A bath spout slides onto a round stub in the wall, and something has to stop it turning there. That is this part's whole job; the stub carries the weight.

Datum: the tiles and the stub's axis. The stub is Ø17.9 mm, but its Ø26.44 mm thread can stand up to 5 mm out of the tiles. The spout's back has a pocket centred on the axis, 96 mm long, 27.3 mm high and 7 mm deep, with 3.5 mm corner radii and a 0.5 mm chamfer at its edge.

A hand on the spout's corner twists it with 10 Nm. The fitter drills the tiles on site, holes wander up or down by a couple of millimetres, and the spout must still end up level. The place is damp, and nobody sees it. Quantity: 20,000 a year.

Turning is resisted best at the pocket's far ends, so the bracket is 90 mm long: 10 Nm becomes about 110 N at each end. At 27 mm high it has 0.3 mm of play, or 0.2° of tilt each way. With 3 mm left at each end, its square corners reach 0.5 mm into the pocket's 3.5 mm radii. The wall comes in by only 0.04 mm there, less than the 0.15 mm of play on each side, so they still fit.

Strip of stainless 304, 1.2 mm thick, suits the damp and a progressive die. The middle rises to 6.5 mm as a hat, whose underside clears the thread by 0.3 mm. Its 18.2 mm hole centres the bracket on the stub.

The ends turn up by 5 mm. A flat end would touch the pocket over little more than half its thickness, because of the chamfer; the lips reach well past it.

Two upright slots, 5 × 9 mm and 60 mm apart, take 4.2 mm screws and allow about 4° of levelling each way. Against twist the screws therefore rely on clamping, which needs a test.

The part in FreeCAD (millimetres):

```python
"""Bracket. A hat section with turned-up lips. Its feet lie on z = 0."""

import FreeCAD as App
import Part
from FreeCAD import Vector

GUIDE_D = 18
STRIP_T, STRIP_R, BRACKET_H, BRACKET_L = 1.2, 1.2, 27, 90
HAT_L, HAT_H, LIP_H, BRACKET_HOLE = 44, 6.5, 5, GUIDE_D + 0.2
FIX_PITCH, FIX_SLOT_W, FIX_SLOT_L = 60, 5, 9  # the slots stand upright, so that it can be levelled by 4 degrees each way

mid = STRIP_T / 2
outer_r = STRIP_R + STRIP_T
web_in, web_out = HAT_L / 2 - mid, HAT_L / 2 + mid
lip_in, lip_out = BRACKET_L / 2 - STRIP_T, BRACKET_L / 2


def edges_at(shape, corners):
    """The edges along y that run through the given (x, z) corners."""
    middles = [Vector(x, 0, z) for x, z in corners]
    return [e for e in shape.Edges if any(e.CenterOfMass.isEqual(m, 1e-5) for m in middles)]


# one half of the section, from the middle of the hat to the lip and back
section = [
    (0, HAT_H),
    (web_out, HAT_H),
    (web_out, STRIP_T),
    (lip_in, STRIP_T),
    (lip_in, LIP_H),
    (lip_out, LIP_H),
    (lip_out, 0),
    (web_in, 0),
    (web_in, HAT_H - STRIP_T),
    (0, HAT_H - STRIP_T),
    (0, HAT_H),
]
profile = Part.makePolygon([Vector(x, -BRACKET_H / 2, z) for x, z in section])
half = Part.Face(profile).extrude(Vector(0, BRACKET_H, 0))

# the bends, outside and inside
half = half.makeFillet(outer_r, edges_at(half, [(web_out, HAT_H), (lip_out, 0), (web_in, 0)]))
half = half.makeFillet(
    STRIP_R, edges_at(half, [(web_out, STRIP_T), (lip_in, STRIP_T), (web_in, HAT_H - STRIP_T)])
)
bracket = half.fuse(half.mirror(Vector(0, 0, 0), Vector(1, 0, 0))).removeSplitter()

hole = Part.makeCylinder(BRACKET_HOLE / 2, HAT_H)

slot_r = FIX_SLOT_W / 2
slot_y = FIX_SLOT_L / 2 - slot_r
outline = [
    Part.Arc(Vector(slot_r, slot_y, 0), Vector(0, slot_y + slot_r, 0), Vector(-slot_r, slot_y, 0)),
    Part.LineSegment(Vector(-slot_r, slot_y, 0), Vector(-slot_r, -slot_y, 0)),
    Part.Arc(Vector(-slot_r, -slot_y, 0), Vector(0, -slot_y - slot_r, 0), Vector(slot_r, -slot_y, 0)),
    Part.LineSegment(Vector(slot_r, -slot_y, 0), Vector(slot_r, slot_y, 0)),
]
slot = Part.Face(Part.Wire([c.toShape() for c in outline])).extrude(Vector(0, 0, HAT_H))
slots = [slot.translated(Vector(x, 0, 0)) for x in (-FIX_PITCH / 2, FIX_PITCH / 2)]

result = bracket.cut(hole).cut(slots[0]).cut(slots[1])
Part.show(result)
```
